The hand's end of a jack's pump lever is a coated steel tube of 20 mm outside diameter, and this part covers it so that it is comfortable and doesn't slip through the palm. It has to stay on by itself while someone pumps with around 45 N. The lever is stowed through a ring of 31 mm bore, and either end may go in first; 2,000 are needed a year, for an ordinary workshop.

Rubber can hold itself on by stretch alone, with no glue. The bore is 19.6 mm, 0.4 mm under the tube, and 92 mm deep, which gives a full hand's width of contact.

The outside is 26 mm. That makes a wall of 3.2 mm, soft enough for the palm, and still passes the 31 mm ring with room to spare. The closed end is 3 mm thick, about the same as the wall, so the part cures evenly, and its rim is rounded at 3 mm. A 4 mm hole goes through the end.

At the mouth the diameter steps down to a 24 mm cuff, 10 mm long, and the mould parts there, which keeps the flash away from the palm.

I choose natural rubber, pressed in a simple mould with a core. It is elastic and grips well, but oil swells it, so it should be wiped clean.

The model, in FreeCAD:

```python
"""Grip. The origin is where the handle's end bears."""

import FreeCAD as App
import Part
from FreeCAD import Vector

GRIP_D, GRIP_L, GRIP_END, GRIP_CUFF_D, GRIP_CUFF_L, GRIP_BORE, GRIP_VENT = 26, 95, 3, 24, 10, 19.6, 4

mouth = GRIP_END - GRIP_L

cuff = Part.makeCylinder(GRIP_CUFF_D / 2, GRIP_CUFF_L, Vector(0, 0, mouth))

grip = Part.makeCylinder(GRIP_D / 2, GRIP_L - GRIP_CUFF_L, Vector(0, 0, mouth + GRIP_CUFF_L))
top_edge = max(grip.Edges, key=lambda e: e.CenterOfMass.z)
grip = grip.makeFillet(GRIP_END, [top_edge])
bottom_edge = min(grip.Edges, key=lambda e: e.CenterOfMass.z)
grip = grip.makeChamfer((GRIP_D - GRIP_CUFF_D) / 2, [bottom_edge])
grip = grip.fuse(cuff).removeSplitter()

bore = Part.makeCylinder(GRIP_BORE / 2, -mouth, Vector(0, 0, mouth))
vent = Part.makeCylinder(GRIP_VENT / 2, GRIP_L, Vector(0, 0, mouth))
grip = grip.cut(bore).cut(vent)

result = grip
Part.show(result)
```
